The flight electronics of a six-rotor drone need a small platform that shields them from rotor vibration, which is 72 Hz in hover.

Datum: the aircraft's centre, x to the right, y forward. Four gel mounts, each 1 N/mm and with an M3 thread on top, stand at x ±36, y 5 and y -101. Battery packs with their straps limit the width to x ±46. A mast foot begins at y 20. The rear is open.

It carries these modules on foam tape:

- flight controller: 38 x 51 mm, 36 g, at (-18, -67)
- inertial unit: 30 x 38 mm, 47 g, at (21, -69)
- receiver: 24 x 36 mm, 14 g, at (24, -19)
- regulator: 42 x 22 mm, 30 g, at (0, -131)

The first size is across. The platform should float at no more than half the hover frequency and must not touch the packs. One per aircraft, 40 a year.

A flat plate does this job, and laser cutting suits 40 a year without tooling. I use 1.9 mm 7075-T6. The plate weighs about 59 g and the modules 127 g, so on four 1 N/mm mounts the deck floats at √(4,000 / 0.186) / 2π = 23 Hz, a third of the hover frequency.

The main part is 86 mm wide, from y 12 to -108. That leaves 3 mm to the width limit on each side for the deck to sway, and 8 mm to the mast foot. Behind it a tail only 48 mm wide runs to y -144 for the regulator. There is a 32 mm square window in the free area beside the receiver. Corners are rounded and the four holes are 3.4 mm.

One weakness remains: with the regulator on the tail, the centre of mass lies about 25 mm behind the middle of the mounts. The deck will rock as well as bounce, and this needs a vibration test.

The part in build123d (millimetres):

```python
"""Deck."""

from build123d import *

M3_CLEAR = 3.4
PLATE_T = 1.9
DECK_W = 86
DECK_FRONT = 12
DECK_BACK = -108
DECK_TAIL = (48, -144)
DECK_HOLES = [(s * 36, y) for s in (1, -1) for y in (5, -101)]


def drill_through(points, d, plane=Plane.XY):
    with Locations(*[plane * Pos(*p) for p in points]):
        Cylinder(d / 2, 1000, mode=Mode.SUBTRACT)


with BuildPart() as part:
    with BuildSketch() as sketch:
        with Locations((0, DECK_FRONT)):
            Rectangle(DECK_W, DECK_FRONT - DECK_BACK, align=(Align.CENTER, Align.MAX))
            Rectangle(DECK_TAIL[0], DECK_FRONT - DECK_TAIL[1], align=(Align.CENTER, Align.MAX))
        fillet(sketch.vertices(), 4)
        with Locations((-14, -14)):
            RectangleRounded(32, 32, 6, mode=Mode.SUBTRACT)
    extrude(amount=PLATE_T)
    drill_through(DECK_HOLES, M3_CLEAR)

result = part.part
```
